Two fitters lift a battery pack onto a wall bracket they can't see, and must find it from 10 mm off. This part, on the pack's back, does the finding and the hanging. Distances are from the pack's rear face, its middle, and the tops of the bracket's tongues.

- Pack: 570 wide, 75 to 83 kg. The mounting must hold four times that, 3.3 kN.
- Six M6 bolts enter the pack at ±40, ±120 and ±200, 16.9 above the tongue tops.
- The bracket has two upright tongues, 2 thick and 127 wide, from 29 to 156 either side. Their top corners are cut off by 10, so each top edge is 107 wide. Their front faces are 10 behind the pack, and the bracket's body starts 45 below their tops.
- The body's end cheeks have outer faces at ±250.
- A lock screw in each cheek, with a head 10 across, sits 27 behind the pack and 58 down. It must bar lifting off.
- The house wall is 40 behind the pack.

Yearly need: 2,000.

Keyholes would need sight, so I use a downward-open pocket that drops over the tongues. Its leg leaves 2 mm behind them and flares by another 10, so it catches from 12 mm too far forward. Two ears pass outside the cheeks with 1.5 mm of play and flare by 14, which catches 15 mm aside. On the way down, the ears meet the cheeks 8 mm before the leg meets the tongues.

Everything is folded from one 2 mm S235 blank with seven bends, and no weld carries the pack. At 3.3 kN the seat bends over a lever of 10 mm, along the 107 mm of each tongue's top edge: 33,000 N mm over 2 x 107 x 2² / 6 = 143 mm³ is about 231 MPa, only just under the yield of 235.

The leg stays straight for 24 mm before its flare, and its tip ends 3.7 mm above the bracket's body. Each ear has a 12 mm hole round the head of its lock screw, so the pack can rise only 1 mm. The ears stop 3 mm short of the house wall.

The model, in OpenSCAD:

```openscad
// Hanger. A pocket whose leg and two ears flare open below; a lock screw's head stands in each ear's hole. Origin: on the rear wall, level with the seat.

$fn = 96;
eps = 0.01;

MEDIUM = 2;
DEPTH = 138;
CELL_T = 64;
CELL_L = 280;
POLE_PITCH = 240;
SEPARATOR_T = 0.5;
SWELL_SET = 1.7;
LINER_T = 1;
PITCH = CELL_T + SEPARATOR_T + SWELL_SET;  // of the cells in the pack
TIER_PITCH = POLE_PITCH + PITCH;
TIER_ZS = [169, 169 + TIER_PITCH];
SHELF_LINE = 13;
BAY_PLAY = 1.7;
SHELVES = [
    for (z = TIER_ZS) [z - CELL_L / 2 - LINER_T, -1],
    [TIER_ZS[1] + CELL_L / 2 + LINER_T + BAY_PLAY, 1]
];  // shelves inside the pack, the top one behind the hanger's bolts: height of the web's face, way of the flanges
BOLT_ZS = [for (s = SHELVES) s[0] + s[1] * SHELF_LINE];
REAR_PITCH = 80;
BOLT_HOLE = 7;
REAR_XS = [for (k = [0:5]) REAR_PITCH * (k - 2.5)];
HOOK_Z = 614;
TONGUE_Y = 148;
TONGUE_H = 45;
BRACKET_W = 500;
EAR_X = BRACKET_W / 2 + 1.5;
HOOK_DEEP = 24;
// degrees; how far the hanger's leg and ears open, to find the bracket blind
FLARE = 30;
LEG_FLARE = 10;
EAR_FLARE = 14;
LOCK_Y = 165;
LOCK_Z = HOOK_Z - TONGUE_H - 13;
LOCK_HOLE = 12;

// The unit vector to the left of a heading.
function left(h) = [-sin(h), cos(h)];

// The path with its bends rounded, moved to its left by depth; t is the sheet's thickness.
function bent(path, t, radius, depth) =
    let (
        last = len(path) - 1,
        ways = [for (k = [0:last - 1]) atan2(path[k + 1][1] - path[k][1], path[k + 1][0] - path[k][0])]
    )
    [
        path[0] + depth * left(ways[0]),
        for (k = [1:last - 1])
            let (
                a = ways[k - 1],
                b = ways[k],
                d = b > a ? t + radius : -radius,  // from the path to the bend's centre
                centre = path[k] + d * (left(a) + left(b)) / (1 + left(a) * left(b)),
                steps = ceil($fn * abs(b - a) / 360)
            )
            for (i = [0:steps]) centre + (depth - d) * left(a + (b - a) * i / steps),
        path[last] + depth * left(ways[last - 1])
    ];

// The section of a folded sheet: path is one face, and the metal lies to its left.
module folded(path, t) {
    near = bent(path, t, t, 0);
    far = bent(path, t, t, t);
    polygon(concat(near, [for (i = [len(far) - 1:-1:0]) far[i]]));
}

// The section of a U that stands on its web; sizes are outside.
module channel(width, height, t) {
    folded([[-width / 2, height], [-width / 2, 0], [width / 2, 0], [width / 2, height]], t);
}

leg = TONGUE_Y - DEPTH + 2 * MEDIUM;
slope = tan(FLARE);
bolts = BOLT_ZS[2] - HOOK_Z;
knee = LOCK_Z - HOOK_Z - LOCK_HOLE;
reach = LOCK_Y - DEPTH + 10;
pocket = [[0, bolts + 12], [0, 0], [leg, 0], [leg, -HOOK_DEEP], [leg + LEG_FLARE, -HOOK_DEEP - LEG_FLARE / slope]];
ear = [[EAR_X, MEDIUM - HOOK_DEEP + eps], [EAR_X, knee], [EAR_X + EAR_FLARE, knee - EAR_FLARE / slope]];

difference() {
    union() {
        // ears
        for (m = [0, 1])
            mirror([m, 0, 0])
                translate([0, reach, 0])
                    rotate([90, 0, 0])
                        linear_extrude(height = reach - leg - 2 * MEDIUM)
                            folded(ear, MEDIUM);

        // band that carries the ears
        translate([0, leg, MEDIUM - HOOK_DEEP])
            linear_extrude(height = HOOK_DEEP - 2 * MEDIUM)
                channel(2 * (EAR_X + MEDIUM), reach - leg, MEDIUM);

        // pocket
        rotate([90, 0, 90])
            linear_extrude(height = 2 * (EAR_X - MEDIUM), center = true)
                folded(pocket, MEDIUM);
    }

    // lock screws' holes, through both ears
    translate([0, LOCK_Y - DEPTH, LOCK_Z - HOOK_Z])
        rotate([0, 90, 0])
            cylinder(d = LOCK_HOLE, h = 2 * (EAR_X + EAR_FLARE + MEDIUM), center = true);

    // bolt holes in the upright flange, which lies on the pack's rear face
    for (x = REAR_XS)
        translate([x, MEDIUM + eps, bolts])
            rotate([90, 0, 0])
                cylinder(d = BOLT_HOLE, h = MEDIUM + 2 * eps);
}
```
